Design the bearing housing for a rocker that carries one driven wheel and one caster of a mobile robot. It swings 2.5 degrees each way on a fixed 20 mm shoulder screw, between two faces 109.5 mm apart. Two plain bearings run on the screw, each 23 mm outside and 20 mm long under a flange 30 mm across and 1.5 mm thick. The rocker itself is a 10 mm steel plate, welded on with its inner face 82 mm from the housing's inner end. The chassis floor lies 25 mm below the axis. In hard braking the wheel and caster together push up with 3 kN, centred 77 mm from the inner end. The yearly number is 600.

Spreading the two bearings as far apart as the faces allow gives the rocker its best hold against twisting. The tube is therefore 106 mm long. With two flanges that makes 109, leaving 0.5 mm of end play.

The outer bearing takes 67/86 of the 3 kN, or 2.3 kN. Over 20 x 20 mm that is 6 MPa, light for a plain bearing. An outside diameter of 36 mm supports the full flange and leaves 7 mm above the chassis floor. The 6.5 mm wall gives the weld enough metal. Bending beside the plate is 670 N x 72 mm, about 13 MPa.

I turn it from S355 bar, which welds well to the plate. Welding shrinks the bore, so it is reamed to 23 mm only afterwards. Chamfers of 0.5 mm break the outer edges, but both ends of the bore have 1.7 mm x 45 degrees. Under its flange such a bearing has a radius of about 1 mm, at most 1.5 mm. With only 0.5 mm there, it would ride on the bore's edge, hold the flange up to 1 mm off the tube's end and eat up the end play. The larger chamfer clears it, and the flange still bears on a ring from 26.4 to 30 mm across.

The model, in build123d:

```python
"""Pivot tube."""

from build123d import *

RIB_T = 8
RIB_X = 149
PIVOT_L = 120
PIVOT_BUSH, PIVOT_FLANGE, TUBE_D, PIVOT_PLAY = (23, 21.5), (30, 1.5), 36, 0.25  # flanged plain bearings, ISO 3547
BORE_CHAMFER = 1.7  # clears the radius under the bearings' flanges, at most 1.5
BOSS_T = 15
LUG_T = 10
BOSS_X = RIB_X + RIB_T / 2
PIVOT_X = BOSS_X + BOSS_T
LUG_X = PIVOT_X + PIVOT_L - LUG_T - 0.5
TUBE_X = PIVOT_X + PIVOT_PLAY + PIVOT_FLANGE[1]
TUBE_L = LUG_X + PIVOT_X - 2 * TUBE_X


def turned(points):
    """The half section (r, z) of a round piece."""
    with BuildSketch(Plane.XZ) as section:
        with BuildLine():
            Polyline(*points, close=True)
        make_face()
    return section.sketch


def bush_section(bore, outside, length, c=0.5, bore_c=None):
    """A plain ring with all four edges chamfered; the bore's can have a size of their own."""
    r, R, b = bore / 2, outside / 2, bore_c or c
    return [(r + b, 0), (R - c, 0), (R, c), (R, length - c), (R - c, length), (r + b, length), (r, length - b), (r, b)]


PIVOT_TUBE = bush_section(PIVOT_BUSH[0], TUBE_D, TUBE_L, bore_c=BORE_CHAMFER)

with BuildPart() as part:
    revolve(turned(PIVOT_TUBE), Axis.Z)

result = part.part
```
